A soil sensor of 1.5 kg stands inside a small rover's hull and looks down through the floor. This part carries it.

Datum: the floor's inner face, under the sensor's centre.
- The sensor's base, 100 across and 110 fore and aft, sits 76 mm up. It has M4 threads at ±40 across and ±45 fore and aft. A head 50 mm across hangs 20 mm below and needs a clear view down.
- M3 screws come up through the floor at ±75.5 across, 21 ahead and 34 behind.
- An upright front plate has its back face 105.5 ahead. Three M3 screws come through it, 90 up, at 0 and ±18.5 across.
- No hand reaches the inner ends of these screws.
- Part and sensor go in together from above, through an opening 212 wide and 200 long. It begins 31 behind the datum; from there a neck, 132 narrowing to 108 wide, runs on to 19 ahead. The sensor's body is 88 high.
- A cross frame stands on the floor from 96 to 104 behind. Between its posts, which stand 216 apart, it is 106 high, with a gap 134 wide in its middle that begins 24 up.
- The hull may tilt by 40 degrees any way.
- Three a year.

Fifteen newtons on a stand 76 mm high is a light load, and at three a year a folded sheet is the plain answer: 5052, 1.9 mm, laser-cut and bent.

The top folds down into a leg on each side, 80 mm long, and each leg ends in a foot turned outward over the floor screws. The feet make it about 164 mm wide, which passes the 212 mm opening but not the frame's 134 mm gap. So it goes forward over the frame with the sensor standing up in the neck, then down with 1.6 mm between legs and frame, and last 48 mm forward to its place. Such legs are stiff fore and aft but weak sideways. A tongue 54 mm wide therefore runs forward from the top and turns up against the front plate. Lying flat, it is stiff sideways and stops the sway.

Feet and upright have 4.2 mm holes for self-clinching nuts, since nobody can hold a loose nut there. The sensor is screwed on from below, on the bench, through 4.5 mm holes. A window of 60 x 70 mm leaves at least 5 mm round its head and keeps the view down open.

The model, in FreeCAD:

```python
"""Payload shelf. x runs across the rover, y to its rear, z up; the brief's datum lies at (0, -131, 121.9)."""

import FreeCAD as App
import Part
from FreeCAD import Vector
from math import sqrt

CLEAR = {2: 2.4, 2.5: 2.9, 3: 3.4, 4: 4.5, 5: 5.5, 6: 6.6}  # ISO 273
CLINCH_HOLE = 4.2  # for M2.5 and M3 self-clinching nuts and standoffs
SHEET, BEND_R = 1.9, 2  # folded 5052
NOSE_Y = 236.5  # the front plate's back face, toward -y
BELLY_Z = 120
FLOOR_Z = BELLY_Z + SHEET
HATCH_LOWER = (18.5, 212)
PAYLOAD_Y = -131
PAYLOAD_Z = 198
PAYLOAD_SCREW = (40, 45)
SHELF_FOOT_X, SHELF_FOOT_YS = 75.5, (-152, -97)
OUTER_R = BEND_R + SHEET


def outline(*corners):
    """A face from its corners, each a point and the radius that rounds its right angle (0 leaves it sharp)."""
    starts, ends, arcs = [], [], []
    for i, (point, radius) in enumerate(corners):
        back = (corners[i - 1][0] - point).normalize() * radius
        ahead = (corners[(i + 1) % len(corners)][0] - point).normalize() * radius
        starts.append(point + back)
        ends.append(point + ahead)
        middle_point = point + (back + ahead) * (1 - sqrt(0.5))
        arcs.append(Part.Arc(starts[i], middle_point, ends[i]).toShape() if radius else None)
    edges = []
    for i, arc in enumerate(arcs):
        if arc:
            edges.append(arc)
        edges.append(Part.makeLine(ends[i], starts[(i + 1) % len(starts)]))
    return Part.Face(Part.Wire(edges))


def hole(point, d, direction=Vector(0, 0, 1)):
    return Part.makeCylinder(d / 2, SHEET, point, direction)


middle, half_width, half_length, tab = sum(SHELF_FOOT_YS) / 2, 65, 40, 27
edge, front = half_width - OUTER_R, -NOSE_Y + SHEET
under_top = PAYLOAD_Z - SHEET

# top plate
half = [(tab, front + 12), (edge - 4, middle - 70), (edge - 4, middle + 48)]
points = half + [(-x, y) for x, y in reversed(half)]
plate = Part.Face(Part.makePolygon([Vector(x, y, under_top) for x, y in points + points[:1]]))
plate = plate.extrude(Vector(0, 0, SHEET))

# a leg down from each side of the top plate, with a foot outward
y0 = middle - half_length
foot_end = half_width + 17
leg = outline(
    (Vector(edge - 4, y0, PAYLOAD_Z), 0),
    (Vector(half_width, y0, PAYLOAD_Z), OUTER_R),
    (Vector(half_width, y0, FLOOR_Z + SHEET), BEND_R),
    (Vector(foot_end, y0, FLOOR_Z + SHEET), 0),
    (Vector(foot_end, y0, FLOOR_Z), 0),
    (Vector(half_width - SHEET, y0, FLOOR_Z), OUTER_R),
    (Vector(half_width - SHEET, y0, under_top), BEND_R),
    (Vector(edge - 4, y0, under_top), 0),
).extrude(Vector(0, 2 * half_length, 0))
other_leg = leg.mirror(Vector(0, 0, 0), Vector(1, 0, 0))

# upright tab at the front
upright_top = HATCH_LOWER[1] + 7
upright = outline(
    (Vector(-tab, front + 12, PAYLOAD_Z), 0),
    (Vector(-tab, front, PAYLOAD_Z), BEND_R),
    (Vector(-tab, front, upright_top), 0),
    (Vector(-tab, -NOSE_Y, upright_top), 0),
    (Vector(-tab, -NOSE_Y, under_top), OUTER_R),
    (Vector(-tab, front + 12, under_top), 0),
).extrude(Vector(2 * tab, 0, 0))

shelf = plate.multiFuse([leg, other_leg, upright]).removeSplitter()

# holes for the hatch face, the feet and the payload
holes = [hole(Vector(x, -NOSE_Y, HATCH_LOWER[1]), CLINCH_HOLE, Vector(0, 1, 0))
         for x in (-HATCH_LOWER[0], 0, HATCH_LOWER[0])]
holes += [hole(Vector(way * SHELF_FOOT_X, y, FLOOR_Z), CLINCH_HOLE)
          for y in SHELF_FOOT_YS for way in (1, -1)]
holes += [hole(Vector(x * PAYLOAD_SCREW[0], PAYLOAD_Y + y * PAYLOAD_SCREW[1], under_top), CLEAR[4])
          for x in (1, -1) for y in (1, -1)]

# payload opening
opening = outline(*[(Vector(x, PAYLOAD_Y + y, under_top), 8)
                    for x, y in ((-30, -35), (30, -35), (30, 35), (-30, 35))])
opening = opening.extrude(Vector(0, 0, SHEET))

result = shelf.cut(holes + [opening]).removeSplitter()
Part.show(result)
```
